A survey drone's round fuselage needs a frame at two stations, to keep its thin shell round and to hang an electronics tray. We need 200 a year. Heights are from the fuselage's axis.

- The shell's inside radius is 67 mm. Its lower part is a removable hatch of the same radius.
- A strip 12 mm high and 2 mm thick runs along each side, centred 7 mm below the axis, with its outer face at radius 66.7 mm. It must pass the frame unbroken.
- The tray is 99 mm wide and 1.5 mm thick, with its underside 30 mm above the axis. It runs through the frame and is held from above.
- Tray and electronics weigh 0.3 kg. Allow 3 g, all on one frame: 9 N.
- Cables pass below the tray.
- Use is from -30 to +40 °C.

The frame is flat and light and gets bonded, so I cut it by laser from 3 mm birch plywood. Its outside radius is 66.7 mm, which leaves 0.3 mm for glue under the shell and the same clearance to the hatch.

The rim is 7 mm deep. At the side strips it is notched to radius 64.6 mm, which still leaves 4.9 mm of wood inside them.

A cross bar 9 mm high starts at the tray's top face, so the tray is bonded up against it over its whole width. With 9 N in the middle of a 101 mm span the bar sees 9 × 101 / 4 / 40.5 = 5.6 MPa, little for birch plywood. The opening under the bar is 101 mm wide at its top, so the 99 mm tray slides through, and everything below stays free for cables. The corners above the bar have 2 mm radii, so that cracks don't start there.

The model, in CadQuery:

```python
"""Ring frame. The avionics tray is bonded under its cross bar

It lies flat: y is the height from the fuselage's axis, and z runs aft along that axis.
"""

import cadquery as cq

PLY = 3
FAR = 2000
FUSELAGE_ROWS = [(178, 68, 0), (620, 68, 0), (700, 67, -1), (760, 65, -3), (800, 63.5, -4.5), (850, 61, -6.5), (890, 59, -8), (910, 57.5, -9),
                 (930, 54.5, -10), (950, 49.5, -11.5), (990, 39.5, -15.5), (1016, 35, -18), (1084, 35, -18)]  # x, radius, height of the centre
NOSE_X, BODY_R = FUSELAGE_ROWS[0][:2]
TAIL_X = FUSELAGE_ROWS[-1][0]
SHELL = 1.0
LIP = (SHELL + 0.3, 2.6)  # depths under the fuselage's outer skin; the frame's outside lies at the first
PARTING = -7
SILL_WIDTH = 12
SILL_T = 2
RING_FRAME_X = (256, 342)
FRAME_WIDTH = 9
TRAY_Z = 30
TRAY_T = 1.52


def fuselage_at(x):
    """Radius and centre height at x, on curves through the rows that never overshoot them."""
    rows, x = FUSELAGE_ROWS, min(max(x, NOSE_X), TAIL_X)
    k = max(i for i in range(len(rows) - 1) if rows[i][0] <= x)
    step = rows[k + 1][0] - rows[k][0]
    t, values = (x - rows[k][0]) / step, []
    for column in (1, 2):
        rates = [0, *((b[column] - a[column]) / (b[0] - a[0]) for a, b in zip(rows, rows[1:])), 0]
        p, q = (2 * u * v / (u + v) if u * v > 0 else 0 for u, v in (rates[k:k + 2], rates[k + 1:k + 3]))
        values.append((1 + 2 * t) * (1 - t) ** 2 * rows[k][column] + t * t * (3 - 2 * t) * rows[k + 1][column] + step * t * (1 - t) * ((1 - t) * p - t * q))
    return values


def sill_notches(x):
    """Across the fuselage: the room that the sills take from a frame."""
    radius, centre = fuselage_at(x)
    inside = cq.Workplane("XY").center(0, centre).circle(radius - LIP[0] - SILL_T - 0.1).extrude(PLY)
    return cq.Workplane("XY").center(0, PARTING).rect(FAR, SILL_WIDTH + 0.8).extrude(PLY).cut(inside)


radius = BODY_R - LIP[0]
cross_bar = (
    cq.Workplane("XY")
    .box(FAR, FRAME_WIDTH, PLY, centered=(True, False, False))
    .translate((0, TRAY_Z + TRAY_T, 0))
)
windows = (
    cq.Workplane("XY")
    .circle(radius - FRAME_WIDTH + 2)
    .extrude(PLY)
    .cut(cross_bar)
    .edges("|Z")
    .edges(">Y")
    .fillet(2)
)

result = (
    cq.Workplane("XY")
    .circle(radius)
    .extrude(PLY)
    .cut(windows)
    .cut(sill_notches(RING_FRAME_X[0]))
)
```
